A laser scanner looks out of a slot under the load deck of a driverless cart. Nothing may stand in the slot, so the front of the deck must hang from the frame behind it. This part is one of the two arms that hold it; 300 a year.

Datum: x forward from the drive axle, heights from the floor.
- Frame: an upright plate that ends at x = -17. The arm lies flat on its outer face. It has M8 threads at x = -130 and -40, heights 306 and 364, and 5 mm dowels at the same x, height 335.
- Above: the deck's frame, underside at 384, M5 screws from above at x = -60, 60, 190 and 310.
- Below: the slot's roof, top at 286, M5 screws from below at x = 30, 170 and 310.
- A cable crosses at x = 290, height 349.
- Front panel at x = 353.
- Load: 500 N down at the deck's front edge, x = 355, while goods are slid on.

This is a cantilever 352 mm long from the frame's edge, and the plates above and below leave it 98 mm of height. Standing on edge, 10 mm of 6061 plate is ample: 500 × 372 = 186 N·m gives 12 MPa in the full section. The thickness is set by the M5 threads in both edges.

That leaves room for two windows, 50 mm high, which save weight and pass the cable. Beside them 24 mm remains above and below. Bending and shear together make about 30 MPa there.

Four M8 bolts clamp the lap. The moment about their middle is 220 N·m, about 1 kN on each bolt, which friction can hold. Dowels set the height. One sits in a round hole and one in a slot, so a small error in their distance doesn't matter. Outline, windows and holes are routed; the edge threads follow in a jig.

The part in CadQuery (millimetres):

```python
"""Deck bearer, drawn lying flat: x forward from the drive axle, y the height from the floor, z through the plate's thickness."""

import cadquery as cq

RIGHT, LEFT = -1, 1
SIDES = (RIGHT, LEFT)
PITCH = {3: 0.5, 4: 0.7, 5: 0.8, 6: 1, 8: 1.25}
CLEAR = {3: 3.4, 4: 4.5, 5: 5.5, 6: 6.6, 8: 9}
DOWEL_CLEAR = 5.1
DOWEL_SLOT = 8
DECK_Z = 400
DECK_T = 6
PLATE = 10  # all frame plates
ROOF_Z = 276  # underside of the plate
TOP_Z = DECK_Z - DECK_T - PLATE
ROOF_TOP = ROOF_Z + PLATE
WINDOW_R = 15
FRAME_END = 335
BEARER_X = (-150, FRAME_END)
BEARER_WINDOWS = [(15, 160, 310, 360), (180, 315, 310, 360)]
ROOF_SCREW_X = (30, 170, 310)
BEARER_TOP_X = (-60, 60, 190, 310)
LAP_X, LAP_Z, LAP_PITCH = (-130, -40), 335, 58
EDGE_THREAD = 12


def tap(body, plane, points, d, depth):
    """A blind thread, drilled three pitches deeper."""
    body = body.copyWorkplane(plane).pushPoints(points).hole(d, depth)
    return body.copyWorkplane(plane).pushPoints(points).hole(d - PITCH[d], depth + 3 * PITCH[d])


def patch(x0, x1, y0, y1, r):
    """A rounded rectangle, by its edges, as thick as the plate."""
    return (
        cq.Workplane("XY", origin=(x0, y0, 0))
        .box(x1 - x0, y1 - y0, PLATE, centered=False)
        .edges("|Z")
        .fillet(r)
    )


LAP_BOLTS, LAP_DOWELS = [(x, LAP_Z + k * LAP_PITCH / 2) for x in LAP_X for k in SIDES], [(x, LAP_Z) for x in LAP_X]

bearer = patch(*BEARER_X, ROOF_TOP, TOP_Z, 3)
for window in BEARER_WINDOWS:
    bearer = bearer.cut(patch(*window, WINDOW_R))

floor = cq.Workplane("XY")
bearer = bearer.copyWorkplane(floor).pushPoints(LAP_BOLTS).circle(CLEAR[8] / 2).cutBlind(PLATE)

# a round dowel hole, and a slot that points at it and takes up the error in two dowels' distance
bearer = bearer.copyWorkplane(floor).pushPoints(LAP_DOWELS[1:]).circle(DOWEL_CLEAR / 2).cutBlind(PLATE)
bearer = bearer.copyWorkplane(floor).pushPoints(LAP_DOWELS[:1]).slot2D(DOWEL_SLOT, DOWEL_CLEAR).cutBlind(PLATE)

lower_edge = cq.Workplane("XZ", origin=(0, ROOF_TOP, PLATE / 2))
upper_edge = cq.Workplane("ZX", origin=(0, TOP_Z, PLATE / 2))
bearer = tap(bearer, lower_edge, [(x, 0) for x in ROOF_SCREW_X], 5, EDGE_THREAD)
bearer = tap(bearer, upper_edge, [(0, x) for x in BEARER_TOP_X], 5, EDGE_THREAD)

result = bearer
```
